- Posable right arm of a toy dinosaur, from shoulder to wrist. A child sets it up to 30 degrees either way, and it stays there.
- Datum: the shoulder axis; depths from the shoulder ring's seat, positive outward; x rearward, y up.
- The ring has a tapered bore, 6.4 mm at its inner end, and two stop lugs above and below the axis, 2.4 mm wide and 1.6 mm high, from radius 4.2 to 7.3.
- The body wall has a 6.3 mm hole on the axis; its inside face is at −13.6. Against it lies an O-ring, 6 mm inside with a 1.5 mm cord, to be squeezed by a fifth under a 9 mm washer and a 2.3 mm tapping screw.
- A soft hand, 2.6 mm thick where it is held and up to 8 mm at the claw, has its middle plane at +7.3 and 2.55 mm holes at (−33.7, −21.1) and (−28.3, −22.7). It must not come off.
- Arm and hand weigh about 6 g.
- 100,000 a year.

Friction has to hold the pose, and it should not depend on how hard the screw is driven. A 6 mm stem therefore runs through ring and body to −14.8. The washer seats on its end and leaves 14.8 − 13.6 = 1.2 mm for the 1.5 mm cord, which is the squeeze asked for. With 6 g at some 25 mm the arm needs only about 1.5 mN m.

Hub, stem, upper arm and forearm are one ABS injection moulding. Hub, upper arm and forearm are hollow toward the body, with a wall of about 1.5 mm on the forearm's outer face and more round its edge. A solid upper arm would be 4.3 mm thick, and its face would show sink marks. It is therefore cored 2.5 mm deep from the body's side, which leaves 1.8 mm. The core ends just short of hub and forearm, so that their walls stay whole and it draws out freely. The hub is 12.4 mm across. Two gaps in its rim pass over the ring's lugs, and their ends stop the swing at 30 degrees.

The hand hangs on two 2.4 mm studs. After moulding, their ends are melted to heads 4.8 mm across and 1.2 mm high. These are nearly twice as wide as the 2.55 mm holes, and they save two screws. The soft hand can stretch, so its hold is to be tested by pulling.

The part in CadQuery (millimetres):

```python
"""Arm right, in the whole toy's frame: X rearward, Y up from the floor, Z to the toy's left from its middle plane.
The shoulder axis is at (-32.3, 95.3) and the ring's seat at Z = -29, so that outward is -Z. The left arm is built first and then mirrored."""

import math
import cadquery as cq

WALL = 1.8
DRAFT = 1  # degrees
SLOPE = math.tan(math.radians(DRAFT))
FAR = 300
PILOT_D = 1.8
PEG_D = 2.4
SPINE = 2.6
SHOULDER = (-32.3, 95.3)
ARM_SWING = 30  # each way, set by hand
STOP_W, STOP_H, RING_KEYS = 2.4, 1.6, (90, 270)  # width, height and angles of the ring's two lugs, which end the swing
RING_Z = 17.2
ARM_HUB_D, ARM_HUB_Z = 12.4, (29, 38)
FRICTION_CORD = 1.5  # an O-ring over the stem is squeezed by a fifth and holds the arm where it is set
STEM_D, STEM_END_Z = 6, RING_Z - WALL - 0.8 * FRICTION_CORD
FOREARM_BAND = 0.5, 37.3  # height of the raised spine, and its outer edge
UPPER_ARM = [(-38.6, 92), (-31.3, 91), (-33.2, 74), (-44.2, 77)]
UPPER_ARM_Z = (33.5, 34.3, 37.8)
UPPER_ARM_HOLLOW = [(-37.6, 90.3), (-33.1, 88.8), (-34.4, 76.8), (-41.3, 80.4)]  # against sink marks; it ends just short of hub and forearm
FOREARM = [(-73.2, 76, 76, 0, 76, 2, 2), (-71, 69, 81.3, 4.4, 75, 2.2, 2), (-62, 62, 85.6, 6.6, 73, 2.5, 2), (-50, 58, 83.6, 7, 70, 2.4, 2),
           (-38, 62, 77.6, 5.2, 70, 2.1, 2),
           (-30.5, 67.8, 73.2, 2.5, 70.5, 2, 2), (-28, 70.5, 70.5, 0, 70.5, 2, 2)]
FOREARM_Z, FOREARM_INSIDE_Z = 34.5, 31
FOREARM_EDGE = [(-76, 76), (-49.7, 64), (-26, 69.3), (-26, 50), (-76, 50)]
CUFF = [(-77, 79.2), (-47, 65.6), (-47, 55), (-77, 55)]  # a band along the forearm's lower edge, as high as the spine
FOREARM_HOLLOW = [(-70.6, 68), (-70.6, 77), (-66, 81.3), (-59, 83), (-50, 81), (-40, 76.3), (-32.5, 70.5), (-39, 60), (-56, 58)]
HAND_Z = 36.3
HAND_PEGS = [(-66, 74.2), (-60.6, 72.6)]
STAKE_D, STAKE_TOP_D, STAKE_H = 4.8, 3, 1.2  # their heads


def glide(rows, count):
    """Rows at even steps on smooth curves through the given ones; an end row without width closes round."""
    steps = [math.hypot(b[0] - a[0], max(abs(v - u) for u, v in zip(a[1:4], b[1:4]))) ** 0.8 for a, b in zip(rows, rows[1:])]
    rates = [[(v - u) / h for u, v in zip(a, b)] for a, b, h in zip(rows, rows[1:], steps)]
    slopes = [[(p * k + q * h) / (h + k) if p * q > 0 else 0 for p, q in zip(a, b)] for a, b, h, k in zip(rates, rates[1:], steps, steps[1:])]
    ends = [[0, *(1.15 * v for v in rates[k][1:4]), 0, 0, 0] if rows[k][3] == 0 else rates[k] for k in (0, -1)]
    slopes, run, out = [ends[0], *slopes, ends[1]], [sum(steps[:k]) for k in range(len(steps) + 1)], []
    first, last = 0.12 * steps[0] * (rows[0][3] == 0), run[-1] - 0.12 * steps[-1] * (rows[-1][3] == 0)
    for i in range(count):
        s = first + (last - first) * i / (count - 1)
        k = min(sum(start <= s for start in run), len(steps)) - 1
        t, h = (s - run[k]) / steps[k], steps[k]
        out.append([(1 + 2 * t) * (1 - t) ** 2 * a + t * (1 - t) ** 2 * h * p + t * t * (3 - 2 * t) * b + t * t * (t - 1) * h * q
                    for a, b, p, q in zip(rows[k], rows[k + 1], slopes[k], slopes[k + 1])])
    return out


def smooth_wire(points):
    """One smooth closed curve through the points."""
    return cq.Wire.assembleEdges([cq.Edge.makeSpline(points, periodic=True, parameters=list(range(len(points) + 1)))])


def body(rows, wall=0.0, count=16, around=24):
    """A smooth solid along X through rows (x, low, high, half width, height of the widest line, fullness above, fullness below).
    Fullness 2 is an ellipse. wall gives the room inside."""
    grid = []
    for x, low, high, half, widest, above, below in glide(rows, count):
        ring = []
        for k in range(around):
            c, s = -math.cos(2 * math.pi * k / around), math.sin(2 * math.pi * k / around)
            n, rise = (above, high - widest) if s > 0 else (below, widest - low)
            r = (abs(c) ** n + abs(s) ** n) ** (-1 / n)
            ring.append(cq.Vector(x, widest + rise * r * s, half * r * c))
        grid.append(ring)
    if wall:
        def inward(i, k):
            along = grid[min(i + 1, count - 1)][k] - grid[max(i - 1, 0)][k]
            return along.cross(grid[i][(k + 1) % around] - grid[i][k - 1]).normalized()

        grid = [[p + inward(i, k) * wall for k, p in enumerate(ring)] for i, ring in enumerate(grid)]
        for i in (0, -1):
            x = sum(p.x for p in grid[i]) / around
            grid[i] = [cq.Vector(x, p.y, p.z) for p in grid[i]]
    return cq.Solid.makeLoft([smooth_wire(ring) for ring in grid])


def inset(points, by):
    """The outline moved inward."""
    turn = math.copysign(1, sum(a[0] * b[1] - a[1] * b[0] for a, b in zip(points, [*points[1:], points[0]])))
    out = []
    for a, b, c in zip([points[-1], *points[:-1]], points, [*points[1:], points[0]]):
        u, v = (cq.Vector(b) - cq.Vector(a)).normalized(), (cq.Vector(c) - cq.Vector(b)).normalized()
        corner = cq.Vector(b) + cq.Vector(-u.y - v.y, u.x + v.x) * (turn * by / (1 + u.dot(v)))
        out.append((corner.x, corner.y))
    return out


def outline(points, z=0.0, smooth=False):
    """A closed wire at height z: a polygon or one smooth curve."""
    at = [cq.Vector(x, y, z) for x, y in points]
    return smooth_wire(at) if smooth else cq.Wire.makePolygon(at, close=True)


def prism(points, z0, z1, slope=SLOPE, smooth=False):
    """The outline at z0, drawn to z1 with draft."""
    return cq.Solid.makeLoft([outline(points, z0, smooth), outline(inset(points, slope * abs(z1 - z0)), z1, smooth)], True)


def post(at, d, z0, z1, slope=SLOPE):
    """A boss or a core pin, d across at z0, that narrows toward z1."""
    base, length = cq.Plane((*at, z0), (0.6, 0.8, 0), (0, 0, z1 - z0)), abs(z1 - z0)
    return cq.Solid.makeCone(d / 2, d / 2 - slope * length, length).moved(cq.Location(base))


def polar(at, r, angle):
    return at[0] + r * math.cos(math.radians(angle)), at[1] + r * math.sin(math.radians(angle))


def pillar(at, d, face, root):
    """A boss that is d across at its face and grows toward its root in the wall."""
    return post(at, d, face, root, -SLOPE)


def pilot(at, mouth, floor, d=PILOT_D):
    """A cored hole for a tapping screw."""
    return post(at, d + 0.04, mouth, floor, 0.6 * SLOPE)


def slab(z0, z1):
    return cq.Workplane("XY", origin=(0, 0, z0)).rect(2 * FAR, 2 * FAR).extrude(z1 - z0)


def turned(profile):
    """A solid of revolution about Z from its profile (radius, z)."""
    return cq.Workplane("XZ").polyline(profile).close().revolve(360, (0, 0, 0), (0, 1, 0))


def make_arm_left():
    """The left arm: shoulder hub, upper arm and forearm cover in one, all hollow toward the body.
    With its two studs heat-staked over the hand."""
    r, (z0, z1), (rise, band_z), (inner, widest, outer) = ARM_HUB_D / 2, ARM_HUB_Z, FOREARM_BAND, UPPER_ARM_Z

    def forearm(wall):
        return cq.Workplane(obj=body(FOREARM, wall, count=14).moved(cq.Location((0, 0, FOREARM_Z))))

    pocket = (
        cq.Workplane(obj=prism(FOREARM_HOLLOW, FOREARM_INSIDE_Z - 1, FOREARM_Z + 6, 0.06, smooth=True))
        .intersect(forearm(1.5).union(slab(20, FOREARM_Z - 0.5)))
    )
    band = forearm(-rise).intersect(slab(20, band_z).union(prism(CUFF, FOREARM_Z, 45)))
    edge = cq.Workplane("XY", origin=(0, 0, 20)).polyline(FOREARM_EDGE).close().extrude(30)
    arm = forearm(0).union(band).cut(edge).cut(slab(20, FOREARM_INSIDE_Z))

    for z in (inner, outer):
        arm = arm.union(prism(inset(UPPER_ARM, -0.5), widest, z, 0.25))

    hub = turned([(0, z0), (r - 0.1, z0), (r, FOREARM_Z), (r - 0.1, z1 - 1.6), (r - 1.8, z1), (0.8, z1), (0.6, z1 - 0.3), (0, z1 - 0.3)])
    arm = arm.union(hub.translate((*SHOULDER, 0))).cut(post(SHOULDER, ARM_HUB_D - 3.2, z0 - 1, z1 - 2, 1.5 * SLOPE))

    flank = [polar(polar((0, 0), STOP_W / 2, s * (90 + ARM_SWING)), reach, s * ARM_SWING) for s in (1, -1) for reach in (3.7, 8)[::s]]
    notch = cq.Workplane("XY", origin=(0, 0, z0 - 1)).polyline(flank).close().extrude(STOP_H + 1.2)
    for angle in RING_KEYS:
        arm = arm.cut(notch.rotate((0, 0, 0), (0, 0, 1), angle).translate((*SHOULDER, 0)))

    arm = (
        arm.union(pillar(SHOULDER, STEM_D, STEM_END_Z, z1 - 1.5))
        .cut(pilot(SHOULDER, STEM_END_Z, z1 - 6))
        .cut(pocket)
        .cut(prism(UPPER_ARM_HOLLOW, inner - 1, outer - WALL))
    )

    face = -SPINE / 2
    stud = turned([(0, SPINE), (PEG_D / 2, SPINE), (PEG_D / 2, face), (STAKE_D / 2, face), (STAKE_TOP_D / 2, face - STAKE_H), (0, face - STAKE_H)])
    for at in HAND_PEGS:
        arm = arm.union(pillar(at, 3.4, HAND_Z + SPINE / 2, FOREARM_Z + 5.7)).union(stud.translate((*at, HAND_Z)))
    return arm


result = make_arm_left().mirror("XY")
```
